- Keeps dust and splashes out between an electric cabinet's frame and its screwed-on back.
- Datum: the centre of the back. The frame is 600 x 1,118 outside, with rounded folds for the first 4 mm in from each upright's outer face.
- Its uprights offer flat faces from 260 to 296 each side. Top and bottom offer strips only 13 high, with round tabs of 24 at 75 each side, centred 546 above and below the middle.
- Screws pass at 280 each side, at heights 0, ±265 and ±530, and through the four tabs. Round each screw a steel washer of 12 diameter holds the gap at 2 mm.
- The back comes off for service and must seal again.
- 40 a year.

The washers fix the gap at 2 mm, so the seal must be thicker than that and soft. A soft 3 mm EPDM foam, squeezed by a third, presses with about 6 kPa. Over some 0.08 m² that is roughly 490 N, or 35 N for each of the 14 screws, which a 2 mm sheet back can bridge without bowing.

Strips would need joints at the corners, where water gets in. I cut a single frame, self-adhesive so that it stays on the cabinet. It is 592 wide outside, to keep off the rounded folds, and its window is 530 x 1,092.

The side bands are 31 wide and pass round the screws. Top and bottom are only 12.5, so 24 mm discs widen them at the tabs. All 14 holes are 12, to fit round the washers. A laser cuts it without a die, which 40 a year wouldn't repay.

The part in build123d (millimetres):

```python
"""Back gasket. y is the height above the floor under the cabinet, so the back's centre lies at x = 0, y = 619. The face that sticks to the frame is z = 0."""

from build123d import *

SIDES = (-1, 1)
SHEET = 2
CAB_W = 600
CAB_H = 1180
CAB_FLOOR = 60
STILE = 40
CAB_SIDE_H = CAB_H - SHEET - CAB_FLOOR
CAB_MID = CAB_FLOOR + CAB_SIDE_H / 2
OPENING_W = CAB_W - 2 * STILE
BACK_SCREWS_X, BACK_SCREWS_Z = (CAB_W - STILE) / 2, [(k - 2) * 265 for k in range(5)]
GASKET_T = 3
GASKET_SPACER_D = 12
BACK_STRIP_H = 13
STRIP_TAB, STRIP_NUTS = 24, [(x, -BACK_STRIP_H / 2) for x in (-75, 75)]


def boss(d, z0, z1, at=((0, 0),), plane=Plane.XY, mode=Mode.ADD):
    """Cylinders square to a plane, between two heights above it."""
    with Locations(*[plane.location * Pos(x, y, (z0 + z1) / 2) for x, y in at]):
        Cylinder(d / 2, abs(z1 - z0), mode=mode)


def drill(d, depth, at=((0, 0),), plane=Plane.XY):
    boss(d, 0, -depth, at, plane, Mode.SUBTRACT)


STRIP_SCREWS = [(x, CAB_MID + s * (CAB_SIDE_H / 2 - BACK_STRIP_H)) for s in SIDES for x, _ in STRIP_NUTS]
BACK_SCREWS = [(s * BACK_SCREWS_X, CAB_MID + z) for s in SIDES for z in BACK_SCREWS_Z] + STRIP_SCREWS

with BuildPart() as gasket:
    with BuildSketch():
        with Locations((0, CAB_MID)):
            RectangleRounded(CAB_W - 4 * SHEET, CAB_SIDE_H - 1, 3)
            RectangleRounded(OPENING_W + 10, CAB_SIDE_H - 2 * BACK_STRIP_H, 3, mode=Mode.SUBTRACT)
        with Locations(*STRIP_SCREWS):
            Circle(STRIP_TAB / 2)
    extrude(amount=-GASKET_T)
    drill(GASKET_SPACER_D, GASKET_T, BACK_SCREWS)

result = gasket.part
```
